In a drone's motor this shaft carries the turning bell and the propeller, at up to 8,000 rpm. Heights are from the motor's mounting face: bearings of 4 mm bore, with inner rings 5.6 mm across, lie at 0 to 4 and 15.5 to 19.5 mm; the bell's hub, bored 3.97 mm, grips from 22 to 30.7 mm; the propeller's hub, bored 4.02 mm, ends at 35 mm, and a washer and M4 nut follow up to 41.8 mm. The propeller pulls up with 6 N, which must reach the lower inner ring from beneath, where a pocket 9 mm wide and 2.8 mm deep is free; at rest the bell's weight stands on the upper inner ring, the shaft must slip through both bearings by hand, and 80,000 are needed a year, for dry outdoor use.

A collar is needed between upper bearing and bell. Heading it from 4 mm wire avoids turning the whole shaft from 5.5 mm bar, which has 1.9 times the section. Stainless 420 resists damp and can be hardened and ground.

The collar is 5.5 mm across, from 19.5 to 22 mm, so it rests on the inner ring alone. Below it the shaft is ground to 3.99 mm and slides through the bearings; above it, at 4.00 mm, it is a press fit in the bell.

Under the lower bearing a groove of 3.2 mm diameter and 0.65 mm width takes an E-clip, with a 0.5 mm washer above it. Lift stresses the groove by 6 / 8.0 = 0.75 MPa. The end lies at −2.2 mm, 0.6 mm short of the pocket's floor. The M4 thread starts at 34.5 mm, inside the propeller's hub, so the nut can always clamp it.

The model, in FreeCAD:

```python
"""Motor shaft."""

import FreeCAD as App
import Part
from FreeCAD import Vector

SHEETS = 34
SHEET_T = 0.35
STACK_Z = 7.6
STACK_TOP = STACK_Z + SHEETS * SHEET_T
CAP_UNDER = 22
COLLAR_D = 5.5
LEAD_IN = 0.3
SHAFT_D = 4
SHAFT_END = -2.2
SHAFT_TOP = 42.5
JOURNAL_D = SHAFT_D - 0.01  # ground just below h6, which ends at 3.992: it slips through both bearings by hand, and the E-clip keeps it
CLIP_GROOVE_D = 3.2
CLIP_GROOVE_W = 0.65
CLIP_T = 0.6
SHIM_T = 0.5
CLIP_Z = -SHIM_T - CLIP_T  # the lower bearing is flush with the foot, so the clip slides on in the open below it


def section(points):
    """A turned piece's half section from (diameter, height) corners."""
    corners = [Vector(d / 2, 0, z) for d, z in points]
    return Part.Face(Part.makePolygon(corners + corners[:1]))


shaft = section([(0, SHAFT_END), (SHAFT_D - 2 * LEAD_IN, SHAFT_END), (JOURNAL_D, SHAFT_END + LEAD_IN), (JOURNAL_D, CLIP_Z), (CLIP_GROOVE_D, CLIP_Z),
                 (CLIP_GROOVE_D, CLIP_Z + CLIP_GROOVE_W), (JOURNAL_D, CLIP_Z + CLIP_GROOVE_W), (JOURNAL_D, STACK_TOP), (COLLAR_D, STACK_TOP),
                 (COLLAR_D, CAP_UNDER), (SHAFT_D, CAP_UNDER), (SHAFT_D, SHAFT_TOP - 0.5), (SHAFT_D - 1, SHAFT_TOP), (0, SHAFT_TOP)]).revolve(Vector(0, 0, 0), Vector(0, 0, 1), 360)

result = shaft
Part.show(result)
```
